Three gears on the face of a swinging wheel arm need a cover that keeps fingers out and grease in. The origin is the arm's pivot on its outer face, x toward the wheel, y up, z outward. A 1 mm plate already lies on the face.

| Gear | Centre | Tip diameter | Ends at z |
|---|---|---|---|
| Pinion | (0, 0) | 48 | 15.5 |
| Idler | (61.4, -18) | 88 | 17.5 |
| Wheel gear | (141.4, -21) | 80 | 15.5 |

A 26 mm washer on the pinion and a 24 mm one on the idler stand out beyond their gears. The wheel's rim turns at z = 20 and upward. It carries a felt ring, 83 mm across, at z = 18 to 20, which should wipe in your part. The arm has M4 threads at (6, -38) and (104, 10). With the wheel raised, rails pass 80 mm below the pivot, and the steel strap of the lowered lifting plate lies 29 mm above it, from x = 75 on and up to z = 13. The arm swings 14 degrees down to set its wheel, 100 mm across, on rails that then lie 105 mm below the pivot. There are no loads but knocks and dust. We need 200 a year.

At 200 a year a mould wouldn't pay, so the guard is printed in ASA, lying on its flat outer face with the pocket open upward.

Its pocket follows the three gears with 1 mm of clearance round their tips, inside walls of 2.5 mm. It reaches to z = 18, 0.5 mm beyond the idler. The outer face stops at z = 19.5, so it is 1.5 mm thick and stays 0.5 mm clear of the turning rim. The outline passes 0.5 mm under the strap, and 6.5 mm above the rails with the wheel down, so its walls can't grow outward there.

Over the wheel gear that face is open, with an 82 mm bore. The 83 mm felt ring is squeezed in it and seals the grease. The two washers turn or stand in close holes, 26.7 and 24.7 mm, too narrow round them for a finger.

Where the M4 screws pass, the outline is widened and left solid. They are countersunk, because the rim runs just above one of them.

CAD program (build123d, mm):

```python
"""Left gear guard."""

import math
from build123d import *

MODULE = 2
PINION_TEETH = 22
WHEEL_TEETH = 42
AISLE_TEETH = 38
GEAR_GAP = 1.5
WASHER_D = 26
MESH = MODULE * (PINION_TEETH + WHEEL_TEETH) / 2
IDLER_DROP, AISLE_DROP = 18, 21  # below the arm's pivot, with the wheels raised
IDLER_AT = (math.sqrt(MESH**2 - IDLER_DROP**2), -IDLER_DROP)
AISLE_AT = (IDLER_AT[0] + math.sqrt((MODULE * (WHEEL_TEETH + AISLE_TEETH) / 2) ** 2 - (AISLE_DROP - IDLER_DROP) ** 2), -AISLE_DROP)
GUARD_T, GUARD_WALL, GUARD_BACK, GUARD_SCREWS = 19.5, 2.5, 1, [(6, -38), (104, 10)]
BEARINGS = {"6002": (15, 32, 9), "6804": (20, 32, 7), "6204": (20, 47, 14), "3205": (25, 52, 20.6), "6006": (30, 55, 13), "6207": (35, 72, 17)}
CLEAR = {3: 3.4, 4: 4.5, 5: 5.5, 6: 6.6, 8: 9, 10: 11, 12: 13}
UP = Vector(0, 0, 1)
SIGNS = (-1, 1)


def frame(origin, z=UP, x=None):
    return Location(Plane(origin, x_dir=x, z_dir=z))


def outline(points, radius=0, only=None):
    """A sketch through these corners, rounded at all of them or at those listed."""
    with BuildSketch() as sketch:
        area = sum(a[0] * b[1] - b[0] * a[1] for a, b in zip(points, [*points[1:], points[0]]))
        Polygon(*(points if area > 0 else points[::-1]), align=None)
        if radius:
            fillet([v for v in sketch.vertices() if only is None or any(math.dist((v.X, v.Y), p) < 0.01 for p in only)], radius)
    return sketch.sketch


def drill(spots, into, d, depth, sink=0, core=0):
    """Holes from these spots. sink: the countersink's diameter; core: a blind hole's tap drill, which goes on to its point."""
    mouth = [(sink / 2, 0), (d / 2, (sink - d) / 2)] if sink else [(d / 2, 0)]
    deeper = depth + 3 * (d - core)
    foot = [(core / 2, depth), (core / 2, deeper), (0, deeper + 0.3 * core)] if core else [(0, depth)]
    with BuildPart(mode=Mode.PRIVATE) as hole:
        revolve(outline([(0, 0), *mouth, (d / 2, depth), *foot]).moved(Location(Plane.XZ)), Axis.Z)
    with Locations(*[frame(spot, into) for spot in spots]):
        add(hole.part, mode=Mode.SUBTRACT)


def countersink(spots, into, m, depth):
    drill(spots, into, CLEAR[m], depth, sink=2.24 * m)


def at_z(points, z=0):
    return [(x, y, z) for x, y in points]


def tip_d(module, teeth, shift=0):
    return module * (teeth + 2 + 2 * shift)


GUARD_BORE = tip_d(MODULE, AISLE_TEETH) + 2
GUARD_ROOMS = [((0, 0), tip_d(MODULE, PINION_TEETH) + 2), (IDLER_AT, tip_d(MODULE, WHEEL_TEETH) + 2), (AISLE_AT, GUARD_BORE)]


def guard_outline():
    ends = [(Vector(*at), d / 2 + GUARD_WALL) for at, d in GUARD_ROOMS[1:]]
    way = ends[1][0] - ends[0][0]
    lean = math.degrees(math.acos((ends[0][1] - ends[1][1]) / way.length))
    with BuildSketch() as plan:
        for at, d in GUARD_ROOMS:
            with Locations(at):
                Circle(d / 2 + GUARD_WALL)
        add(outline([tuple(at + way.normalized().rotate(Axis.Z, s * lean) * r)[:2] for s in SIGNS for at, r in ends[::s]]))
        add(outline([(-2, -46), (40, -46), (40, 22), (-2, 22)], 8))
    return plan.sketch


IDLER_SEAT = GEAR_GAP + 2
IDLER_END = IDLER_SEAT + BEARINGS["6204"][2]
side = 1

out = UP * side
with BuildPart() as guard:
    extrude(guard_outline().moved(Pos(out * GUARD_BACK)), GUARD_T - GUARD_BACK, dir=out)
    with BuildSketch() as pocket:
        for at, d in GUARD_ROOMS:
            with Locations(at):
                Circle(d / 2)
        fillet([v for v in pocket.vertices() if abs(math.dist((v.X, v.Y), IDLER_AT) - GUARD_ROOMS[1][1] / 2) < 0.01], 1.5)
    extrude(pocket.sketch, IDLER_END + 0.5, dir=out, mode=Mode.SUBTRACT)
    for at, d in (((0, 0), WASHER_D + 0.7), (IDLER_AT, 24.7), (AISLE_AT, GUARD_BORE)):
        drill(at_z([at]), out, d, GUARD_T)
    countersink(at_z(GUARD_SCREWS, side * GUARD_T), -out, 4, GUARD_T)

result = guard.part
```
